- The load rollers in a pallet truck's fork swing down on this pin to lift the fork. They turn about 70° on it, slowly, under load.
- Datum: the fork's inner face, measured across the fork.
- Seats, both bored to 20 mm: 0 to 12 mm, open at 0, and 139 to 159 mm, closed behind.
- A cable duct is screwed flat against the fork's inner face, over the pin's open end, so the pin mustn't stand out there. The duct comes off before the pin is pulled.
- Between the seats the swinging hub has two composite bushes with a 20 mm bore, at 14 to 34 mm and 117 to 137 mm.
- An M6 hole in the second seat points at the pin's axis from below, 149 mm from the datum.
- The pin must not turn in its seats, and has to come out again through the open end after years in the wet.
- Load: 24 kN, shared equally by the bushes.
- 300 a year, two for each truck.

Each bush presses with 12 kN some 20 mm from the nearest seat. The larger moment is 11.7 kN x 22 mm = 0.26 kN m, which gives about 330 MPa in a 20 mm pin. Plain S355 would have almost nothing in hand, so I use 42CrMo4. It is turned, hardened and ground, because the bushes also want a hard, smooth surface.

The pin is 19.96 mm thick, so it slides into both seats. At 158 mm it stops 1 mm short of the closed end and doesn't stand out of the fork.

A flat 7 mm wide, 8.5 mm from the axis, lies on one side of the pin, 149 mm from the open end, and is turned to face the set screw. The screw bears on it, so the pin can neither creep out nor turn. In a groove all round, only friction would keep the pin from turning. The seats hold about 24 kN x 0.15 x 10 mm = 36 N m, and the screw's grip adds some 14 N m. Sound bushes, at a friction of 0.1, drag with 24 N m, but worn or rusty ones, at 0.3, drag with 72 N m, which is 22 N m too much. On the flat, the pin could turn only by forcing the screw back at an edge of its tip, which is 4 mm across. That gives the screw a lever of 2 mm, and friction at tip and seat adds 0.15 x 18.5 mm = 2.8 mm. The 36 N m that the seats leave to the screw then load it with 36 N m / 4.8 mm = 7.5 kN, and an M6 thread bears about 11 kN. The flat is milled before the pin is hardened. It lies within the seat, where there is little bending.

It can't be driven out from behind. The open end therefore has an M8 thread, 24 mm deep, for a puller. Both ends are chamfered by 1 mm to find the bushes.

The part in CadQuery (millimetres):

```python
"""Rocker pin."""

import cadquery as cq

PIN_PLAY = 0.04
PIN_D = 20
PULLER = (8, 24)
SET_FLAT = (7, PIN_D / 2 - 1.5)  # width of the set screw's flat, and its distance from the axis
FORK_W = 165
FORK_T = 6
BOSS_TS = (6, 20)

ROCKER_FLAT = (FORK_W - FORK_T - BOSS_TS[1] / 2, *SET_FLAT)
ROCKER_PIN_L = FORK_W - FORK_T - 1
diameter = PIN_D
length = ROCKER_PIN_L

middle, width, reach = ROCKER_FLAT
pin = (
    cq.Workplane("XY")
    .circle((diameter - PIN_PLAY) / 2)
    .extrude(length)
    .edges("%CIRCLE")
    .chamfer(1)
)

# on one side only, so that the screw keeps the pin from turning
flat = cq.Workplane("XY", origin=(0, reach + diameter / 2, middle)).box(diameter, diameter, width)
pin = pin.cut(flat)

result = pin.faces("<Z").workplane(origin=(0, 0, 0)).hole(*PULLER)
```
